- Seals the cover of a small oval air cylinder, and the air drilling that passes through the same joint.
- Datum: the cylinder's centre.
- It lies in a closed groove 0.8 mm deep; the metal faces meet around it. The groove's outer wall is an oval of 27.2 x 20.6 mm with 8.3 mm corners. Its inner wall is 24.4 x 17.8 mm with 6.9 mm corners.
- Air drilling: 1.5 mm, at X -11, Y 8.8. Around it the groove widens to a round-ended pocket 4.6 mm across.
- The drilling feeds the cylinder through an air groove in the cover, 1.5 mm wide. It passes under the seal, 0.9 mm deeper than the seal's groove, and cuts through the inner wall.
- 8 bar inside, greased air, dry factory.
- The cover is taken off at overhaul, so the seal must lift out cleanly.
- 3,000 a year.

With metal faces meeting, thickness alone sets the squeeze. A 1 mm NBR sheet in a 0.8 mm groove is compressed by 20%. Common sheet can be 0.2 mm off, and at 0.8 mm it wouldn't be squeezed at all. Order precision sheet, 1 ± 0.1 mm, which keeps the squeeze between 11% and 27%.

Rubber keeps its volume, so the band must be narrower than the groove. It is 1 mm wide in 1.4 mm. Its section of 1.0 mm² then fills 89% of the 1.12 mm² available. The thickest sheet, 1.1 mm, fills 98%. It lies 0.05 mm from the outer wall, where the air pushes it anyway, and spreads inward.

One ear, 4 mm across, surrounds the drilling. It leaves 1.25 mm of rubber on the outer side of the 1.5 mm hole and about 0.9 mm toward the cylinder. The inner strip bridges the air groove and needn't seal, as the same air stands on both sides of it. Band and ear are one flat piece, so there is no loose ring to lose at overhaul.

It is cut from sheet. The 1 mm webs are too narrow for a steel-rule die, and a moulded ring would need its own tool.

CAD program (CadQuery, mm):

```python
"""Gasket."""

from math import atan2, degrees, hypot
import cadquery as cq

BORE_LENGTH = 24.6
BORE_WIDTH = 18
BORE_R = 7
PASSAGE_D = 1.5
RISER = (-11, 8.8)  # the air drilling
PILOT_WALL = 1.5
GASKET_THICKNESS, GASKET_INSIDE, GASKET_OUTSIDE, GASKET_EAR = 1, 0.25, 1.25, 4


def air_groove():
    """The ends of the cover's air groove, from the air drilling to the cylinder; the ear follows its line."""
    x, y = BORE_R - BORE_LENGTH / 2, BORE_WIDTH / 2 - BORE_R
    share = (BORE_R - PILOT_WALL - PASSAGE_D / 2) / hypot(RISER[0] - x, RISER[1] - y)
    return RISER, (x + (RISER[0] - x) * share, y + (RISER[1] - y) * share)


def oval(grow):
    """The cylinder's section, grown all round."""
    return (
        cq.Workplane("XY")
        .box(
            BORE_LENGTH + 2 * grow,
            BORE_WIDTH + 2 * grow,
            GASKET_THICKNESS,
            centered=(True, True, False),
        )
        .edges("|Z")
        .fillet(BORE_R + grow)
    )


def groove(width):
    (x0, y0), (x1, y1) = air_groove()
    return (
        cq.Workplane("XY")
        .center((x0 + x1) / 2, (y0 + y1) / 2)
        .slot2D(hypot(x1 - x0, y1 - y0) + width, width, degrees(atan2(y1 - y0, x1 - x0)))
        .extrude(GASKET_THICKNESS)
    )


passage = cq.Workplane("XY").center(*RISER).circle(PASSAGE_D / 2).extrude(GASKET_THICKNESS)

gasket = (
    oval(GASKET_OUTSIDE)
    .union(groove(GASKET_EAR))
    .cut(oval(GASKET_INSIDE))
    .cut(passage)
)

result = gasket
```
